- Hides and covers the gap where a robot's mast passes through its deck.
- Datum: the deck's top face, on the robot's middle; y points rearward.
- Mast at deck height: flanks at x = ±130.7 mm, back at y = -298.2, corners of about 27 mm radius. The flanks lean in by 1.5° going up.
- The gap in the deck is 1 mm wide, along both flanks and the back. Toward the front, the cover ends at y = -503.
- The deck comes off for service: it is lifted 15 mm and slid rearward, with this part on it. The mast stays.
- At least 650 mm of deck behind the mast must stay free, out of about 750.
- Rain, sunlight, cleaning agents, and cargo that rubs along it.
- 150 a year.

Since the deck slides away rearward, the boot can't be a closed ring. It is a U, open to the front, bonded on the deck and only pressed against the mast.

EPDM stands sun, rain and cleaning agents, and gives way when cargo hits it. The U has rounded corners and a hollow curve in its section, which no stock strip has, so it is pressed in a simple mould from a charge of rubber.

The section is 16 mm wide and 16 high, with a 14 mm radius between foot and upright. Both run out to 1.5 mm, so only a low edge is left to catch dirt, and the boot takes only 16 mm of the deck's length.

The U is 0.3 mm tight on the mast all round. Its upright is straight while the flanks lean in, so it presses on them over the lowest 11 mm or so. At the top edge about 0.1 mm stays open, so the boot sheds water but is no seal.

The part in CadQuery (millimetres):

```python
"""Mast boot. The blend from the mast into the deck; it presses on the mast's flanks and back."""

from math import radians, tan
import cadquery as cq

DECK_Z = 505
DECK_NOTCH_Y = -503
BOOT_GRIP = 0.3
MAST_HALF_W = 128
MAST_TAPER = 1.5
MAST_BACK_Y = -295
MAST_BACK_R = 30
HOOD_Z = 674
BACK_T = 1.5
LIP_INSET = 3.2


def flank_x(z):
    return MAST_HALF_W - (z - HOOD_Z) * tan(radians(MAST_TAPER))


half = flank_x(DECK_Z) - LIP_INSET + BACK_T - BOOT_GRIP
back = MAST_BACK_Y - LIP_INSET - BOOT_GRIP
radius = MAST_BACK_R - LIP_INSET - BOOT_GRIP

path = (
    cq.Workplane("XY")
    .moveTo(half, DECK_NOTCH_Y)
    .lineTo(half, back - radius)
    .tangentArcPoint((half - radius, back), relative=False)
    .lineTo(-half + radius, back)
    .tangentArcPoint((-half, back - radius), relative=False)
    .lineTo(-half, DECK_NOTCH_Y)
)

section = (
    cq.Workplane("XZ", origin=(half, DECK_NOTCH_Y, 0))
    .lineTo(16, 0)
    .lineTo(16, 1.5)
    .lineTo(15.5, 1.5)
    .tangentArcPoint((1.5, 15.5), relative=False)
    .lineTo(1.5, 16)
    .lineTo(0, 16)
    .close()
)

result = section.sweep(path)
```
